Lowest deck of a petrol drone's centre frame. Engine, skids and payload hang from it; tanks, battery and posts stand on it. Datum: frame centre, seen from above with x to the right and y up the page, mm.
- M3 or 2.9 mm tapping screws: corner posts (±166.2,±143.5), (±143.5,±166.2); pillars (±52,96), (±70,0), (±40,-96); leg saddles (±80,±124), (±80,±146); covers (±100,±166.5); tanks (±167,±60); battery (0,106.5), (0,161.5); circuit board (±40,-118), (±40,-152); payload (±30,102), (±30,162); throttle bracket (-70,28), (-86,28).
- Engine housing at (0,-55): 38 mm spigot, four M4 on a 50 mm circle, on the axes.
- Belt tensioner: M4 at (-48.6,19.3), adjustable by 8 mm along 45°.
- Openings: 17 mm tank ports at (148,-16), (150,100) and diametrically opposite; leads beside the board; drive belts, removed downwards near the centre.
- Loads: a 1.8 kg engine shaking in the plate's plane; landing at 3 g with 10.9 kg.
- 20 a year.

The plate is mostly a pattern of holes, and its main loads lie in its own plane, where thin sheet is stiff. I use 1.5 mm 7075-T6, laser-cut and anodised. The engine's 38 mm pilot is bored after cutting, because it sets where the engine's gear runs.

The outline is a 344 mm square with its corners cut by 28 mm, just outside the post screws. Large windows with 6 mm corner radii take out weight and serve as the openings: two on each side pass the tank ports, one on each side of the board passes leads, and a six-sided one, 64 mm wide, lets the belts out.

A 9 mm rim runs round the sides. The leg saddles sit on strips at least 22 mm wide, so a landing at 3 g, 321 N over four saddles, bears on sheet with no window under it. The tensioner gets a slot 4.5 mm wide at 45°.

The part in FreeCAD (millimetres):

```python
"""Bottom plate."""

import math
import FreeCAD as App
import Part
from FreeCAD import Vector

CLEAR = {2.5: 2.7, 3: 3.4, 4: 4.5, 5: 5.5}
FRAME_HALF, FRAME_CORNER = 172, 28
PLATE = 1.5
WINDOW_R, WINDOW_TO = 6, 163  # all windows in the plates
POST_R = 219
POST_SCREW_Y = 16
PILLARS = [(side * x, y) for side in (-1, 1) for x, y in ((52, 96), (70, 0), (40, -96))]
COVER_SCREWS = [(x, -166.5) for x in (-100, 100)]
TANK_SCREWS = [(167, -60), (167, 60)]
BATTERY_Y = 134
BATTERY_SCREWS = [(0, -27.5), (0, 27.5)]
PAYLOAD_Y = 132
PAYLOAD_SCREW = 30
BOARD_Y = -135
BOARD_HOLES = [(x, y) for x in (-40, 40) for y in (-17, 17)]
MODULE = 1
PINION_TEETH = 20
GEAR_TEETH = 90
ENGINE_Y = -MODULE * (PINION_TEETH + GEAR_TEETH) / 2
BELL_SCREW_R = 25
BELL_PILOT = 38
BRACKET_SCREWS = [(-70, 28), (-86, 28)]
IDLER_TRAVEL = 8
IDLER_ALONG, IDLER_ASIDE = 48, 20.7  # from the frame's centre, along a diagonal and across it: on the belt's slack span
LEG_Y = 135
SADDLE_X = 80
SADDLE_SCREW_Y = 11


def sin(degrees):
    return math.sin(math.radians(degrees))


def cos(degrees):
    return math.cos(math.radians(degrees))


def polar(r, angle):
    return r * cos(angle), r * sin(angle)


def around(r, count, start=0):
    return [polar(r, start + 360 * i / count) for i in range(count)]


def swung(points, angle):
    return [(x * cos(angle) - y * sin(angle), x * sin(angle) + y * cos(angle)) for x, y in points]


def shifted(points, dx, dy):
    return [(x + dx, y + dy) for x, y in points]


def rounded(corners, radius):
    points = [Vector(x, y, 0) for x, y in corners]
    arcs = []
    for i, corner in enumerate(points):
        back = (points[i - 1] - corner).normalize()
        ahead = (points[(i + 1) % len(points)] - corner).normalize()
        inward = (back + ahead).normalize()
        half = back.getAngle(ahead) / 2
        setback = radius / math.tan(half)
        middle = corner + inward * (radius / math.sin(half) - radius)
        arcs.append((corner + back * setback, middle, corner + ahead * setback))
    edges = []
    for i, arc in enumerate(arcs):
        edges.append(Part.LineSegment(arcs[i - 1][2], arc[0]).toShape())
        edges.append(Part.Arc(*arc).toShape())
    return Part.Face(Part.Wire(edges))


def slot(travel, width, angle):
    h, r = travel / 2, width / 2
    outline = Part.Wire([
        Part.LineSegment(Vector(-h, -r, 0), Vector(h, -r, 0)).toShape(),
        Part.Arc(Vector(h, -r, 0), Vector(h + r, 0, 0), Vector(h, r, 0)).toShape(),
        Part.LineSegment(Vector(h, r, 0), Vector(-h, r, 0)).toShape(),
        Part.Arc(Vector(-h, r, 0), Vector(-h - r, 0, 0), Vector(-h, -r, 0)).toShape()])
    return Part.Face(outline).rotated(Vector(0, 0, 0), Vector(0, 0, 1), angle)


def oblong(x0, x1, y0, y1):
    return [(x0, y0), (x1, y0), (x1, y1), (x0, y1)]


ARM_ANGLES = [45 + 90 * k for k in range(4)]
POST_SCREWS = [p for a in ARM_ANGLES for p in swung([(POST_R, -POST_SCREW_Y), (POST_R, POST_SCREW_Y)], a)]
BELL_SCREWS = around(BELL_SCREW_R, 4, 90)
IDLER_AT = swung([(IDLER_ALONG, IDLER_ASIDE)], -45)[0]
PAYLOAD_POSTS = [(x, y) for x in (-PAYLOAD_SCREW, PAYLOAD_SCREW) for y in (-PAYLOAD_SCREW, PAYLOAD_SCREW)]
FLOOR_WAY = oblong(48, 70, -159, -100)
SADDLES = [(x, y) for y in (-LEG_Y, LEG_Y) for x in (-SADDLE_X, SADDLE_X)]
SADDLE_SCREWS = [(x, y + dy) for x, y in SADDLES for dy in (-SADDLE_SCREW_Y, SADDLE_SCREW_Y)]


def both(points):
    return [*points, *swung(points, 180)]


def mirrored(points):
    return [(-x, y) for x, y in points]


def frame_outline():
    side = [(FRAME_HALF, FRAME_CORNER - FRAME_HALF), (FRAME_HALF, FRAME_HALF - FRAME_CORNER)]
    return rounded([p for a in (0, 90, 180, 270) for p in swung(side, a)], 3)


def plate(outline, windows, round_holes, slots, thickness):
    up = Vector(0, 0, thickness)
    openings = [rounded(w, WINDOW_R).extrude(up) for w in windows]
    for d, points in round_holes:
        openings += [Part.makeCylinder(d / 2, thickness, Vector(x, y, 0)) for x, y in points]
    for x, y in slots:
        openings.append(slot(IDLER_TRAVEL, CLEAR[4], 45).translated(Vector(x, y, 0)).extrude(up))
    return outline.extrude(up).cut(openings)


rim = WINDOW_TO
under_tank = [(99, 5), (rim, 5), (rim, rim - 14), (99, 85)]
windows = [under_tank, [(x, -y) for x, y in under_tank], oblong(7, 68, 108, 156), FLOOR_WAY, oblong(40, 88, -80, -10)]
windows += [[(92, side * 110), (rim - 18, side * rim), (92, side * rim)] for side in (-1, 1)]
windows += [mirrored(w) for w in windows] + [oblong(-32, 32, -rim, -104)]
windows += [[(-22, -18), (22, -18), (32, 20), (32, 86), (-32, 86), (-32, 20)],  # the belts come off through these, under the pulleys
            oblong(40, 88, 10, 86), oblong(-88, -40, 36, 86)]

result = plate(frame_outline(), windows, [
    (CLEAR[3], POST_SCREWS + PILLARS + SADDLE_SCREWS + BRACKET_SCREWS + both(COVER_SCREWS) + both(TANK_SCREWS) + shifted(BATTERY_SCREWS, 0, BATTERY_Y)),
    (CLEAR[4], shifted(BELL_SCREWS, 0, ENGINE_Y)), (BELL_PILOT, [(0, ENGINE_Y)]),
    (CLEAR[3], shifted(BOARD_HOLES, 0, BOARD_Y) + shifted(PAYLOAD_POSTS, 0, PAYLOAD_Y))], swung([IDLER_AT], 180), PLATE)
Part.show(result)
```
